An idler gear between a lift motor and its screw runs on a ball bearing, 12 x 24 x 6, and needs a fixed axle. The bearing's inner ring stands on a machined face, 16 across, on an aluminium housing with 41 of solid metal below. Both meshes depend on the axle's position, so it must be located to a few hundredths. The two meshes together push it sideways with 390 N at most, 4.5 above that face. The gear's upper lip has a 21 hole, and a lid lies 8.5 above the face. Annual need: 120 pieces.

Position matters more than strength, so the stud locates on a pilot of its own and leaves only clamping to the screw. The pilot is 9.97 across and goes 7 into a 10 mm bore in the housing.

Above it a 12 mm seat carries the bearing, and a collar 16 across and 1.5 thick holds the inner ring down on the housing. The gear's 21 hole turns free round the collar, whose top is 7.5 above the face, 1 under the lid.

A countersunk M5 screw passes through the middle, its head flush with the collar. That leaves a hollow section of 9.97 by 5.5 at the face, where 390 N x 4.5 mm gives about 20 MPa.

It is a short round part, turned from C45 bar, parted off and blackened.

The part in CadQuery (millimetres):

```python
"""Idler stud."""

import cadquery as cq

CLEAR = {3: 3.4, 4: 4.5, 5: 5.5, 6: 6.6, 8: 9.0, 12: 12.5}
SUNK_HEAD = 2.24  # times the thread's diameter, ISO 10642
EDGE = 0.3  # chamfer on this stud's turned edges
HEAD_BEARING = (12, 15.8, 24, 6)
IDLER_LIP = 1.5
IDLER_COLLAR_D = 16
IDLER_PILOT = (10, 7)
IDLER_H = HEAD_BEARING[3] + IDLER_LIP

pilot = (
    cq.Workplane("XY", origin=(0, 0, -IDLER_PILOT[1]))
    .circle(IDLER_PILOT[0] / 2 - 0.015)
    .extrude(IDLER_PILOT[1] + 0.2)
    .edges("<Z")
    .chamfer(EDGE)
)
seat = (
    cq.Workplane("XY", origin=(0, 0, 0.2))
    .circle(HEAD_BEARING[0] / 2)
    .extrude(HEAD_BEARING[3] - 0.2)
    .edges("<Z")
    .chamfer(EDGE)
)
collar = (
    cq.Workplane("XY", origin=(0, 0, HEAD_BEARING[3]))
    .circle(IDLER_COLLAR_D / 2)
    .extrude(IDLER_LIP)
    .edges("%CIRCLE")
    .chamfer(EDGE)
)

stud = (
    pilot.union(seat)
    .union(collar)
    .faces(">Z")
    .workplane(origin=(0, 0, IDLER_H))
    .cskHole(CLEAR[5], SUNK_HEAD * 5, 90)
)

result = stud
```
